Job: lock a jigsaw blade in its holder, and free it with one finger.

All positions are in mm from the centre of the lever's pin, seen from the side.

- Pin: 2.5 across, fixed in the holder. The slot for the lever is 4.1 wide.
- Blade: 1.4 thick. The underside of its front lug starts 4.6 behind and 4.0 above the pin, and slopes at 45 degrees, facing down and forward. The lever must press it up and back into its seat, and follow some wear.
- Spring: 13 N upward, 4 across and 2.8 inside, its upper end 6.4 ahead and 3.7 above.
- Opening: 18 degrees, top moving forward.
- A shut cover lies 11.1 ahead. It is swung away before the lever is opened. Width available: 16.
- Pull on the blade: 160 N downward, reversing 50 times a second. It must not work loose.
- Finger force: 20 N at most.
- Yearly need: 100,000.

A plain hook would hold but leave play, so the nose is an eccentric: a 6.1 mm radius whose centre is offset 1 mm from the pin. It climbs at about 9 degrees as the spring turns it, which takes up wear. It holds without the spring if friction exceeds roughly 0.16, and the spring backs it up. Greasy blades are to be tested.

On the 45-degree lug, a 160 N pull becomes 226 N on the nose. Over a 1.4 mm blade that is a contact stress near 990 MPa. So the lever is 42CrMo4, metal injection moulded and hardened to 48 HRC.

The part in the slot is 4 mm thick with a 2.6 mm hole. Outside the slot it widens to 9 mm for the finger. The user pulls the top forward or presses a low pad down. The spring's moment is 13 × 6.4 = 83 N·mm, so 5 N at the top, 16.7 mm above the pin, overcomes it before friction.

A small stud enters the spring and keeps it in place.

The part in CadQuery (millimetres):

```python
"""Clamp lever. Its nose wedges under the front lug and drives the shank's shoulders into their seat; a finger pulls the top or presses the pad.
Drawn from the side, X to the rear and Y up; the pin's centre is at PIVOT, not at the origin."""

import math
import cadquery as cq

BLADE_BACK = 33.5
SHANK_W = 6.3
LUG_Z = 26.3
PIVOT = (22.6, 22.3)
CAM_OFFSET = 1
LEVER_T = 4
CLAMP_W = 9
LEVER_FRONT = (13, 14.5)  # x of its pad and its top; a proud lug holds it up to 8 degrees forward, which leaves 0.7 to the shut cover
CLAMP_SPRING = (16.2, 16.2, 26)


def inset(points, by):
    """The counterclockwise polygon with each side moved inward."""
    sides = [cq.Vector(*b) - cq.Vector(*a) for a, b in zip(points, points[1:] + points[:1])]
    out = []
    for i, p in enumerate(points):
        u, v = sides[i - 1].normalized(), sides[i].normalized()
        step = (v - u) * (by / u.cross(v).z)
        out.append((p[0] + step.x, p[1] + step.y))
    return out


def slab(points, half, draft=1):
    """An extrusion to both sides of the middle plane, drafted from it."""
    outer = inset(points, half * math.tan(math.radians(draft)))
    rings = [[(*p, z) for p in ring] for ring, z in ((points, 0), (outer, half))]
    wires = [cq.Wire.makePolygon(ring, close=True) for ring in rings]
    one = cq.Workplane(obj=cq.Solid.makeLoft(wires, True))
    return one.union(one.mirror("XY"))


(x, _, seat), (pad, top) = CLAMP_SPRING, LEVER_FRONT
up = cq.Vector(1, 1).normalized()
centre = cq.Vector(*PIVOT) + cq.Vector(-1, 1).normalized() * CAM_OFFSET
reach = (cq.Vector(BLADE_BACK - SHANK_W, LUG_Z) - centre).dot(up)
nose = [
    (centre.x + reach * math.cos(math.radians(45 + a)), centre.y + reach * math.sin(math.radians(45 + a)))
    for a in (-5, 0, 14)
]

lever = (
    cq.Workplane("XY")
    .moveTo(*nose[0])
    .threePointArc(nose[1], nose[2])
    .polyline([(22, 29), (20.7, 31), (18.5, seat + 0.5), (20.4, 21.4), (24.9, 21.2)], includeCurrent=True)
    .close()
    .extrude(LEVER_T / 2, both=True)
)
lever = lever.union(cq.Workplane("XY").center(*PIVOT).circle(2.8).extrude(LEVER_T / 2, both=True))
lever = lever.cut(cq.Workplane("XY").center(*PIVOT).circle(1.3).extrude(LEVER_T, both=True))
lever = lever.union(
    slab(
        [
            (pad, seat),
            (18.8, seat),
            (21, 31.5),
            (20.3, 37.5),
            (top + 3, 42),
            (top + 0.3, 41.5),
            (top, 39),
            (top + 2, 38.3),
            (17.8, 36),
            (17.8, 31),
            (16, 28.2),
            (pad, 28.6),
        ],
        CLAMP_W / 2,
    )
)
lever = lever.union(cq.Workplane("XY").box(1.8, 3, 1.8).translate((x, seat - 1, 0)))

result = lever
```
